- Brake plate on the lower end of a shaft. A ring piston presses on it from above, and friction keeps the shaft from moving sideways.
- Datum: the piston's lower face at rest. This part's upper face lies 0.6 below it.
- Piston face: a flat ring from radius 17.3 to 20.4, with up to 669 N. A radial slot 5.4 wide cuts through the ring on one side.
- The shaft shifts up to 10 mm off the piston's axis in any direction. The piston must not tip over the plate's edge there.
- Shaft end: shoulder Ø7.9, then a hexagon 6 across flats and 1.8 long. A bush with a Ø9.3 face clamps from below with an M4 screw at 3.2 N·m. The plate has to be held against turning meanwhile.
- Room: Ø63 about the piston's axis. A spring collar lies 3.4 below the datum, and the plate sinks 0.4 when locked.
- 1,000 a year, no lubrication.

A flat, hard disc does this job: stainless 420, laser cut, hardened, then ground on both faces.

The diameter follows from tipping. With the shaft 10 mm off, the plate must still reach under the piston's inner edge on the far side of the piston's axis. At Ø40 the contact ends level with the axis; Ø42 would carry it 2 mm beyond, with the rim at radius 31, inside the Ø63 room.

The piston's slot defeats Ø42 in one pose. With the shaft 10 mm off, about square to the slot, the contact on that side would end at the slot's edge, 2.7 short of the axis. The piston's axis would then lie up to 0.5 outside its support, and the piston could tip. The plate is therefore Ø43, which carries the contact 3.1 beyond the axis and so past the slot. In the worst pose the piston's axis lies 0.7 inside its support.

The rim reaches radius 31.5 and would touch the wall of the Ø63 room. The base's designer is asked to open the room to Ø64, which leaves 0.5 all round; the plate needs that room.

Thickness is 2. Treated as a strip held at the bush's edge, it sees 669 × 14/(π × 9.3) = 321 N·mm per mm, or 480 MPa. Off centre the load gathers on one side and the stress may double. Hardened 420 yields above 1,000 MPa, so little is left there, and that pose is to be tested. Locked, 0.4 mm stays free above the collar.

The hexagon hole, 6.3 across flats, drops over the shaft's end. Two Ø3 holes, 18 apart, take a pin spanner while the screw is tightened.

The model, in build123d:

```python
"""Foot flange. z = 0 is its upper face, 0.6 below the datum, and z runs downward."""

from build123d import *

FOOT_D = 43  # bears the piston past its slot with the shaft 10 mm off; needs a room of 64
PLATE_T = 2
SPANNER_HOLE_D, SPANNER_PITCH = 3, 18  # a pin spanner holds the foot flange against its screw
HEX_AF = 6
HEX_PLAY = 0.3
SPANNER_HOLES = [(0, -SPANNER_PITCH / 2), (0, SPANNER_PITCH / 2)]
d = FOOT_D
holes = SPANNER_HOLES

with BuildPart() as plate:
    with BuildSketch():
        Circle(d / 2)
        RegularPolygon((HEX_AF + HEX_PLAY) / 2, 6, major_radius=False, mode=Mode.SUBTRACT)
        for place in holes:
            with Locations(place):
                Circle(SPANNER_HOLE_D / 2, mode=Mode.SUBTRACT)
    extrude(amount=PLATE_T)

result = plate.part
```
